The root of our wafer-handling blade hangs under a robot wrist by six M2.5 countersunk screws. We need a part below it that spreads their clamping force and makes the 2.8 mm aluminium root at least twice as stiff.

Datum: wafer pocket's centre, x away from the robot, in mm. Wrist screws pass at (−271.5,±37.5), (−271.5,±57.5) and (−228,±67); leave clearance at (−228,±32.5) too. Two M2.5 × 5 screws at (−244,±85) may enter the blade by 2.5 at most. Heads must lie flush.

The root is 190 wide. Its rear edge runs back at 30° to y from (−256,±95) toward the centre line, and is scalloped at 43 radius about (−320,0) for the wrist's hub. Its two windows, which save weight, start with 8.5 radius ends at (−236,±50) and widen forward by 11°. Wafers reach back to x = −155; stay behind them. The part is earthed through its screws. Yearly need: 200.

Stiffness sets the thickness. If plate and blade only bend side by side, their stiffnesses add as cubes: (2.8³ + 3³) / 2.8³ = 2.2 with a 3 mm plate, but only 1.4 with 2 mm. So it is 3 mm. Aluminium 6061-T6 is as stiff as stronger grades, and strength isn't what counts here.

The outline follows the root, with its slanted edge and scallop, and the windows are repeated so that the plate doesn't fill them with weight. It ends at x = −175, 20 mm behind the nearest wafer edge.

All ten holes have 90° countersinks of 5.5 mm from below. They are 1.3 mm deep and leave 1.7 mm of straight hole under the heads. A 5 mm screw then enters the blade by 2 mm.

The plate is milled and left bare, so the screw heads earth it.

The part in OpenSCAD (millimetres):

```openscad
// Backing plate.

$fn = 96;

ROOT_HALF = 95;
SHOULDER_X = -256;
SLANT = 30;
HORN_R = 3;
SHOULDER_R = 4;
// scallop round the hub of the robot's wrist
WRIST_X = -320;
WRIST_R = 43;
WINDOW_AT = [-236, 50];
WINDOW_END_R = 8.5;
WINDOW_REACH = 104.5;
WINDOW_ANGLE = 11;
WINDOW_R = 5;
PLATE_T = 3;
PLATE_END = -175;
MOUNT_HOLES = [[-271.5, 37.5], [-271.5, 57.5], [-228, 67]];  // the wrist's M2.5 pattern
SPARE_HOLES = [[-228, 32.5]];
PLATE_SCREWS = [[-244, 85]];
M2_5_CLEAR = 2.9;
M2_5_SINK = 5.5;
eps = 0.01;

function rise(run, angle) = run * tan(angle);

// Points of the left side, then their mirror images.
function both(points) = [for (side = [1, -1], p = points) [p.x, side * p.y]];

function arc(r, from, to, steps) =
    [for (i = [0:steps]) let (a = from + (to - from) * i / steps) r * [cos(a), sin(a)]];

// Rounds the outer corners.
module rounded(r) {
    offset(r = r) offset(delta = -r) children();
}

// The slanted, scalloped root that blade and backing plate share, as far as x = front.
module root_shape(front) {
    spare = 10;  // keeps the front corners sharp
    tip = SHOULDER_X - rise(ROOT_HALF, SLANT);
    intersection() {
        rounded(HORN_R)
            difference() {
                rounded(SHOULDER_R)
                    polygon([
                        [tip, 0],
                        [SHOULDER_X, -ROOT_HALF],
                        [front + spare, -ROOT_HALF],
                        [front + spare, ROOT_HALF],
                        [SHOULDER_X, ROOT_HALF]
                    ]);
                translate([WRIST_X, 0]) circle(WRIST_R, $fn = 360);
            }
        translate([tip, -ROOT_HALF - 1]) square([front - tip, 2 * ROOT_HALF + 2]);
    }
}

// Both windows: sectors with a round end toward the wrist.
module window_shape() {
    spread = asin(WINDOW_END_R / WINDOW_REACH);
    for (side = [0, 1])
        mirror([0, side])
            translate(WINDOW_AT)
                rounded(WINDOW_R)
                    polygon(concat(
                        arc(WINDOW_END_R, 90 + WINDOW_ANGLE, 270, 48),
                        arc(WINDOW_REACH, -spread, WINDOW_ANGLE + spread, 24)
                    ));
}

module plate_shape() {
    difference() {
        root_shape(PLATE_END);
        window_shape();
    }
}

// Screw hole through the plate, countersunk at 90 degrees from below.
module countersunk_hole() {
    translate([0, 0, -eps]) {
        cylinder(h = PLATE_T + 2 * eps, d = M2_5_CLEAR);
        cylinder(h = (M2_5_SINK - M2_5_CLEAR) / 2 + eps, r1 = M2_5_SINK / 2 + eps, r2 = M2_5_CLEAR / 2);
    }
}

difference() {
    linear_extrude(PLATE_T) plate_shape();
    for (p = both(concat(MOUNT_HOLES, SPARE_HOLES, PLATE_SCREWS)))
        translate(p) countersunk_hole();
}
```
